Design the barrel of a 10 ml disposable syringe tip for a repetitive dispenser. About 20,000 go out with new handles each year, and far more as refills.

The dispenser moves the piston in steps of 0.5 mm, and each step must be 0.1 ml. Full travel is 51.5 mm. The piston will be made to fit your bore and nozzle.

The top is fixed by the handle: a flange 24 mm across and 4 mm thick, entering a 24.6 mm mouth. Two hooks hold it from below, with noses 11 mm from the axis. A sprung plate presses on its top with 17 N.

The nozzle must reach 40 mm into a tube with a 6 mm mouth. It should draw 10 ml of water in 5 s without boiling liquids of 500 mbar vapour pressure. The user must see the liquid and judge its volume. Piston force is up to 20 N. Samples include solvents such as ethanol.

Each 0.5 mm step must displace 100 mm³, which makes the bore 15.96 mm. It has no draft, because the piston has to seal and measure equally along its length; a polished core forms it. Only the top 2 mm flare, to let the piston in.

Medical PP is clear enough to read through, resists the samples and moulds cheaply in large numbers. The wall is 1 mm. A force of 20 N on 200 mm² is 0.1 MPa, so the hoop stress is only 0.8 MPa. The barrel's 18 mm outside clears the hooks.

The flange has a ring-shaped groove in its top, so that it cools evenly with the thin barrel. The gate is on the flange, away from the bore.

The nozzle is 45.6 mm long and tapers from 5 to 2.8 mm, then to a finer point. At 2 ml/s its 0.9 mm orifice needs 0.14 bar of suction, which leaves over 0.3 bar for losses along the nozzle before a liquid of 500 mbar would boil. Six ticks, 10 mm apart, mark every 2 ml.

The model, in FreeCAD:

```python
"""Tip cylinder."""

from math import pi, sqrt
import FreeCAD as App
import Part
from FreeCAD import Vector

SCALE = 50
LIFT, SHOULDER, BARREL_D, NOZZLE_D, ORIFICE_D, SCALE_ZERO, TICKS, TICK = 106, -60, 18, (5, 2.8), 0.9, -57.5, 6, 4.3
FLANGE_D = 24
FLANGE_Z = (6, 10)
BORE_D = round(2 * sqrt(10000 / SCALE / pi), 2)

NOZZLE_BORE = [(NOZZLE_D[0] / 2 - 0.8, SHOULDER + 0.7), (NOZZLE_D[1] / 2 - 0.65, 2.5 - LIFT)]

r, bore, (root, end), (low, high) = BARREL_D / 2, BORE_D / 2, NOZZLE_D, FLANGE_Z

line = Part.makeBox(0.4, BARREL_D, SCALE + 0.4, Vector(-0.2, -BARREL_D, SCALE_ZERO - 0.2))
ticks = [Part.makeBox(TICK, BARREL_D, 0.4, Vector(0, -BARREL_D, SCALE_ZERO + i * SCALE / (TICKS - 1) - 0.2))
         for i in range(TICKS)]
scale_marks = line.multiFuse(ticks).removeSplitter()
scale_marks = scale_marks.cut(Part.makeCylinder(r - 0.15, 2 * LIFT, Vector(0, 0, -LIFT)))

wall = [
    (ORIFICE_D / 2, -LIFT), (0.85, -LIFT), (end / 2, 2.5 - LIFT), (root / 2, SHOULDER - 0.4), (r, SHOULDER), (r, low), (FLANGE_D / 2, low),
    (FLANGE_D / 2, high - 0.4), (FLANGE_D / 2 - 0.4, high),
    (FLANGE_D / 2 - 1.2, high), (FLANGE_D / 2 - 1.3, low + 1.3), (r + 0.4, low + 1.3), (r + 0.3, high),  # cores the flange
    (bore + 0.4, high), (bore, high - 2), (bore, SHOULDER + 1.1), *NOZZLE_BORE,
]
profile = Part.Face(Part.makePolygon([Vector(x, 0, z) for x, z in wall + wall[:1]]))
cylinder = profile.revolve(Vector(0, 0, 0), Vector(0, 0, 1), 360)
cylinder = cylinder.makeFillet(1, [e for e in cylinder.Edges if abs(e.CenterOfMass.z - SHOULDER) < 0.01])

result = cylinder.cut(scale_marks)
Part.show(result)
```
